A 50 mm cloth-covered roller and its motor hang from this part. Datum: the roller's centre; x right along its axis, y back, z up, in mm.

- Two bearing cheeks reach up to z 29. Each has M4 threads at x ±96, y −22, 0 and 22, and takes 4 mm dowels at y ±14.
- A motor plate closes against the left end at x −145: M4 screws at y ±18 and 4 mm dowels at y ±8, all at z 35.
- The supporting foot lies on top, with M4 screws at (±45.5, −14) and (±45.5, 22), and dowels at (±30, 4).
- A slide's face is at y 29.
- The cheeks push up with 25 N each. The motor weighs 7.3 N, centred at x −173.
- The roller must stay parallel to a glass plate, so bending should be below 0.01 mm.
- Order quantity: 20 a year.

The cheeks, motor plate and foot take their alignment from this one piece, so its dowel holes matter most. It is a bar of aluminium 6061-T6, milled to 246.5 × 54 × 12 mm. It runs from the motor plate to the outer face of the right cheek and stays 2 mm clear of the slide.

Each cheek pushes up 50.5 mm outside the foot's screws. The bending there is 25 × 50.5³/(3 × 69,000 × 7,776) = 0.002 mm, well within the limit. The 12 mm thickness also gives the M4 threads in the end face 4 mm of metal above and below.

Dowels are pressed 6 mm into reamed holes in the underside, top and left end. The cheek screws come from above with sunk heads. The foot's threads go right through, and its screws engage 8.4 mm.

The model, in OpenSCAD:

```openscad
// Roller beam. Here z = 0 is its underside, 29 mm above the roller's centre; x and y run from that centre.

$fn = 96;
eps = 0.01;

LEAD_IN = 0.3; // chamfer on reamed holes
PIN_FIT = 0.02; // off the hole, for a bought pin that is pressed in
DOWEL_D = 4;
POST_Y = 305;
ROD_Y = -29;
CLAMP_T = 22;
SLIDE_T = 32;
SLIDE_Y = POST_Y + ROD_Y - CLAMP_T / 2 - SLIDE_T;
ROLLER_Y = 204;
CHEEK_X = 90.5;
CHEEK_T = 11;
BEAM_END = -145;
BEAM_W = 54;
BEAM_T = 12;
CHEEK_SCREWS = [-22, 0, 22];
CHEEK_DOWELS = [-14, 14];
MOUNT_SCREWS = [-18, 18];
MOUNT_DOWELS = [-8, 8];
SOLE_L = 50;
SOLE_Y = SLIDE_Y - SOLE_L - ROLLER_Y; // from the roller's axis
SOLE_SCREWS = [for (x = [-45.5, 45.5], y = [7, 43]) [x, y]];
SOLE_DOWELS = [[-30, 25], [30, 25]];

// M4 screws
SCREW_D = 4;
PITCH = 0.7;
CLEARANCE = 4.5;
COUNTERBORE = [8, 4.4]; // diameter, depth
POINT = tan(20) / 2; // height of a 140 degree drill point, in diameters

CHEEK_MIDDLE = CHEEK_X + CHEEK_T / 2;
BEAM_L = CHEEK_X + CHEEK_T - BEAM_END;

// Holes run down from their mouths at z = 0.

module through_hole(d, depth) {
    translate([0, 0, -depth - eps])
        cylinder(d = d, h = depth + 2 * eps);
}

module sunk_clearance(depth) {
    through_hole(CLEARANCE, depth);
    translate([0, 0, -COUNTERBORE[1]])
        cylinder(d = COUNTERBORE[0], h = COUNTERBORE[1] + eps);
}

// The pilot is the smaller hole that goes on below a thread or a reamed length.
module blind_hole(d, depth, pilot_d, pilot_depth, lead_in = 0) {
    r = d / 2;
    pilot_r = pilot_d / 2;
    mouth = lead_in > 0
        ? [[r, -lead_in], [r + lead_in + eps, eps]]
        : [[r, eps]];
    rotate_extrude()
        polygon(concat(
            [
                [0, eps],
                [0, -pilot_depth - POINT * pilot_d],
                [pilot_r, -pilot_depth],
                [pilot_r, -depth],
                [r, -depth]
            ],
            mouth
        ));
}

module tapped(depth) {
    blind_hole(SCREW_D, depth, SCREW_D - PITCH, depth + 2 * PITCH);
}

module reamed(d, depth) {
    blind_hole(d, depth, round((d - 0.2) * 10) / 10, depth + 1, LEAD_IN);
}

module beam_holes() {
    // cheek screws
    for (x = [-CHEEK_MIDDLE, CHEEK_MIDDLE], y = CHEEK_SCREWS)
        translate([x, y, BEAM_T])
            sunk_clearance(BEAM_T);

    // foot screws
    for (p = SOLE_SCREWS)
        translate([p[0], SOLE_Y + p[1], BEAM_T])
            through_hole(SCREW_D, BEAM_T);

    // foot dowels
    for (p = SOLE_DOWELS)
        translate([p[0], SOLE_Y + p[1], BEAM_T])
            reamed(DOWEL_D - PIN_FIT, 6);

    // cheek dowels
    for (x = [-CHEEK_MIDDLE, CHEEK_MIDDLE], y = CHEEK_DOWELS)
        translate([x, y, 0])
            rotate([180, 0, 0])
                reamed(DOWEL_D - PIN_FIT, 6);

    // motor plate screws
    for (y = MOUNT_SCREWS)
        translate([BEAM_END, y, BEAM_T / 2])
            rotate([0, -90, 0])
                tapped(10);

    // motor plate dowels
    for (y = MOUNT_DOWELS)
        translate([BEAM_END, y, BEAM_T / 2])
            rotate([0, -90, 0])
                reamed(DOWEL_D - PIN_FIT, 6);
}

module beam() {
    difference() {
        translate([BEAM_END, -BEAM_W / 2, 0])
            cube([BEAM_L, BEAM_W, BEAM_T]);
        beam_holes();
    }
}

beam();
```
